- Joins a gear motor to the lead screw of a pipe crawler's camera lift and carries the thrust. The motor side is dry; the screw runs in dirty water.
- Distances forward from the motor's face:
  - motor shaft 8 mm, 22 mm long, flat at 7 mm across from 6 mm on; the motor's pilot stands 2.5 mm proud;
  - 6002 bearing (15 × 32 × 9) from 13.5 to 22.5, its outer ring held both ways;
  - rotary seal 15 × 26 × 7 from 24.2 to 31.2, then a 16 mm hole in the wall up to 33;
  - lead screw, 14 mm, seated at 36.5, with an M8 stud reaching 7 mm back.
- The space round the shaft is 25 mm wide up to 9 mm.
- Thrust 1,000 N, mainly a pull forwards, at times reversed; torque 1.8 N m, 80 rpm, reversing.
- 200 yearly.

The seal decides the material: its lip needs a hard, smooth land that does not rust. So this is 420 stainless, turned, induction-hardened on the 15 mm journal and ground.

A 20 mm collar sits behind the bearing. The usual forward pull presses it against the inner ring, and only reversed thrust reaches the circlip in its 14.3 mm groove ahead of the bearing.

The motor shaft enters an 8 mm socket from behind, and an M5 set screw through the collar bears on its flat. The collar gives that screw 6 mm of thread beside the shaft. It starts 4.5 mm from the motor's face, 2 mm clear of the pilot.

The lead screw's stud goes into an M8 thread in the front end. The torque reverses, and one way round it would unscrew the stud, so the stud is tightened against its shoulder with thread-locking adhesive; the set screw gets the same adhesive. Socket and threaded hole stop about 1.6 mm apart, so no water can creep through the middle, past the seal. The front end tapers to 13.2 mm, which lets the seal slide on.

The part in CadQuery (millimetres):

```python
"""Screw spindle. Origin on the motor's face, z forward. It carries the lift screw, and the seal runs on its hardened, ground journal."""

import math
import cadquery as cq

PITCH = {2: 0.4, 2.5: 0.45, 3: 0.5, 4: 0.7, 5: 0.8, 6: 1, 8: 1.25}
POINT = math.tan(math.radians(20)) / 2  # height of a 140 degree drill point over its diameter
LEAD_IN = 0.5
BEARINGS = {"6801": (12, 21, 5), "6001": (12, 28, 8), "6802": (15, 24, 5), "6002": (15, 32, 9), "6903": (17, 30, 7), "6804": (20, 32, 7)}
MOTOR_SHAFT = 8
THRUST_AT = 13.5
THRUST_CLIP = 22.5
SCREW_THREAD = (36.5, 135)
SCREW_STUD = (8, 7)
SCREW_SET = 9


def turned(*points):
    """A round piece about z from the (diameter, z) pairs of half its section."""
    return cq.Workplane("XZ").polyline([(d / 2, z) for d, z in points]).close().revolve(360, (0, 0, 0), (0, 1, 0))


def core(m, pitch=None):
    """The tap drill of a thread."""
    d = m - (pitch or PITCH[m])
    return round(d, 2) if d < 3 else round(d + 0.001, 1)


def tapped(m, depth):
    drill, drilled = core(m), depth + 1.7 * PITCH[m]
    return turned((0, 0), (m, 0), (m, -depth), (drill, -depth), (drill, -drilled), (0, -drilled - POINT * drill))


end, journal, socket = SCREW_THREAD[0], BEARINGS["6002"][0], 22.5
clip = [(journal, THRUST_CLIP), (14.3, THRUST_CLIP), (14.3, THRUST_CLIP + 1.1), (journal, THRUST_CLIP + 1.1)]  # DIN 471

spindle = turned(
    (0, socket),
    (MOTOR_SHAFT, socket),
    (MOTOR_SHAFT, 4.5 + LEAD_IN),
    (MOTOR_SHAFT + 2 * LEAD_IN, 4.5),
    (20 - 2 * LEAD_IN, 4.5),
    (20, 4.5 + LEAD_IN),
    (20, THRUST_AT),
    (journal, THRUST_AT),
    *clip,
    (journal, end - 2.5),
    (13.2, end),
    (0, end),
)
spindle = spindle.cut(cq.Workplane("YZ", origin=(0, 0, SCREW_SET)).circle(5 / 2).extrude(10))
spindle = spindle.cut(tapped(SCREW_STUD[0], SCREW_STUD[1] + 2).translate((0, 0, end)))

result = spindle
```
